- The part caps the rotor of a drone's anticlockwise motor: it joins magnet ring, shaft and a propeller that goes on by hand.
- Datum: the motor's foot, z up the shaft.
- Magnet ring: 24 mm outside, 22.8 mm bore, top at z 14. The air gap to the stator is only 0.25 mm.
- Shaft: 3.03 mm from z 12.7 up. The bearing's inner ring, 4.3 mm across, ends at z 12.2.
- Windings: up to z 13.2, between radii 5.7 and 9.1.
- Propeller: three hooks, each 52° long at radius 5.8 to 7.6, with a rib at radius 4 to 6. They twist clockwise and grip under a face at z 15.8. The hub's skirt ends at z 17.6 and needs 0.6 mm of push.
- The other hand's hooks have ribs at radius 7.4 to 9.4, and must not enter.
- Spring under the hub: 4 mm inside; it must stay on the motor.
- 8,000 rpm, 0.12 N m, 7.3 N thrust; outdoors.
- 600,000 a year.

A 0.25 mm air gap at 8,000 rpm leaves no room for a cap that runs out. I turn it from 6061-T6 bar, so that the shaft's bore and the spigot for the magnet ring are cut surfaces. Pocket and windows are then milled, and the part is anodised.

The spigot is 22.76 mm across and glued into the ring; the bore is a press fit. A small land, 4.3 mm wide, touches only the bearing's inner ring.

The top is 1.2 mm thick, from z 15.8 to 17, with an annular pocket beneath it for the hooks to turn in. Three windows of 60° pass the 52° hooks. They run from radius 3.8 to 8.6: the right ribs fit, and ribs that reach 9.4 don't. Their corners have the cutter's 1.1 mm radius.

Three detents 0.5 mm deep, 51° clockwise of the windows' middles, hold the hooks' toes. The spring's end coil is pressed over a 4.1 mm spigot on top.

CAD program (build123d, mm):

```python
"""Motor bell ccw."""

import math
from build123d import *

MOTOR_D = 24
MOTOR_HEIGHT = 17
BELL_UNDERSIDE = 15.8
MOTOR_BEARINGS = (1.6, 9.2)
SHAFT_D = 3
BELL_WINDOWS = (30, 150, 270)
BELL_WINDOW = 60
HOOK_R = (5.8, 7.6)
BELL_WINDOW_R = {1: (3.8, 8.6), -1: (4.8, 9.6)}  # by hand of rotation: the ribs on a propeller's hooks pass only its own motor's windows
SPRING_SPIGOT = (4.1, 1)  # the spring's end coil is pressed over it
BELL_HUB_R, BELL_POCKET_R, BELL_SPIGOT_R, BELL_SHOULDER, DETENT_D, DETENT_DEPTH = 3.2, 10.2, 11.38, 14, 3, 0.5


def polar(radius, angle):
    return radius * math.cos(math.radians(angle)), radius * math.sin(math.radians(angle))


def bell_window(hand):
    """A window on the x axis, with the cutter's radius in its corners."""
    with BuildSketch() as window:
        with BuildLine():
            arcs = [CenterArc((0, 0), r, -BELL_WINDOW / 2, BELL_WINDOW) for r in BELL_WINDOW_R[hand]]
            for end in (0, 1):
                Line(arcs[0] @ end, arcs[1] @ end)
        make_face()
        fillet(window.vertices(), 1.1)
    return window.face()


def bell_detents(hand):
    """Where the hooks come to rest."""
    return [polar(sum(HOOK_R) / 2, turn - hand * (BELL_WINDOW / 2 + 21)) for turn in BELL_WINDOWS]


def bell_profile():
    """Radius and height, from the land on the bearing round the outside to the top."""
    r, seat = MOTOR_D / 2, MOTOR_BEARINGS[1] + 3
    under = [(2.15, seat), (2.15, seat + 0.6), (BELL_SPIGOT_R - 0.3, seat + 0.6), (BELL_SPIGOT_R, seat + 0.9), (BELL_SPIGOT_R, BELL_SHOULDER), (r, BELL_SHOULDER)]
    spigot, tip = SPRING_SPIGOT[0] / 2, MOTOR_HEIGHT + SPRING_SPIGOT[1]
    return under, [(r, MOTOR_HEIGHT - 1.3), (r - 1.3, MOTOR_HEIGHT), (spigot, MOTOR_HEIGHT), (spigot, tip - 0.3), (spigot - 0.15, tip)]


hand = 1

under, top = bell_profile()
with BuildPart() as bell:
    with BuildSketch(Plane.XZ):
        Polygon((SHAFT_D / 2, under[0][1]), *under, *top, (SHAFT_D / 2 + 0.15, top[-1][1]), (SHAFT_D / 2, top[-1][1] - 0.15), align=None)
    revolve(axis=Axis.Z)
    with BuildSketch(Plane.XY.offset(BELL_UNDERSIDE)):
        Circle(BELL_POCKET_R)
        Circle(BELL_HUB_R, mode=Mode.SUBTRACT)
    extrude(amount=-4, mode=Mode.SUBTRACT)
    with BuildSketch(Plane.XY.offset(BELL_UNDERSIDE)):
        with Locations(bell_detents(hand)):
            Circle(DETENT_D / 2)
    extrude(amount=DETENT_DEPTH, mode=Mode.SUBTRACT)
    with BuildSketch(Plane.XY.offset(BELL_UNDERSIDE)):
        for turn in BELL_WINDOWS:
            add(bell_window(hand), rotation=turn)
    extrude(amount=2, mode=Mode.SUBTRACT)

result = bell.part
```
